Fitters must lift the drive carriage of a boring rig, 330 kg with its gear case and motors, by crane during assembly and repair. Four lifting points are wanted, two on each flank of the gear case.

- Each stands on an upright flank. On the case wall the flat part is 70 mm high, between rounded corners; on the bulkhead's edge it is longer.
- The bulkhead's edge is 39.5 mm wide, and the case wall offers 59.5 mm between the bulkhead and the cover, which both stand out 10 mm beyond it.
- A cylinder housing passes 40 mm below the flat part and sticks out further than the flank.
- Shackle pins are up to 25 mm thick.
- Two points may carry everything: 330 x 9.81 / 2 = 1.6 kN each, upwards.
- Quantity: 20 a year, all alike if possible.

The case wall's flat sets the size. A 70 mm base just fills it, and as the bulkhead offers more, one shape serves all four places.

The eye is a 10 mm S355 plate that stands upright and square to the flank, so it takes the pull edgewise and fits on either surface with room for welds on both sides. The hole's centre is 36 mm out, which on the case wall is 26 mm beyond the edges of bulkhead and cover. A shackle with a 25 mm pin has eyes about 52 mm across, so it just passes there, helped by the pin's play in the hole. The hole is 30 mm for pins of 25, and the 27 mm outer radius leaves 12 mm of steel round it. Straight flanks run from that arc to the ends of the base.

At the base, 1.6 kN x 36 mm = 58 N m gives 7 MPa. The eye is laser-cut with its hole, welded on and painted red.

CAD program (CadQuery, mm):

```python
"""Case eye."""

import math
import cadquery as cq

LUG_T = 10
LUG_BASE = 70
LUG_REACH = 36
LUG_R = 27
LUG_HOLE = 30


def lug_outline(base, reach, r, hole):
    """A lug that stands on the y axis and reaches along x."""
    angle = math.atan2(base / 2, -reach) - math.acos(r / math.hypot(reach, base / 2))
    x, y = reach + r * math.cos(angle), r * math.sin(angle)
    return (
        cq.Workplane("XY")
        .moveTo(x, y)
        .lineTo(0, base / 2)
        .lineTo(0, -base / 2)
        .lineTo(x, -y)
        .threePointArc((reach + r, 0), (x, y))
        .close()
        .moveTo(reach, 0)
        .circle(hole / 2)
    )


result = lug_outline(LUG_BASE, LUG_REACH, LUG_R, LUG_HOLE).extrude(LUG_T)
```
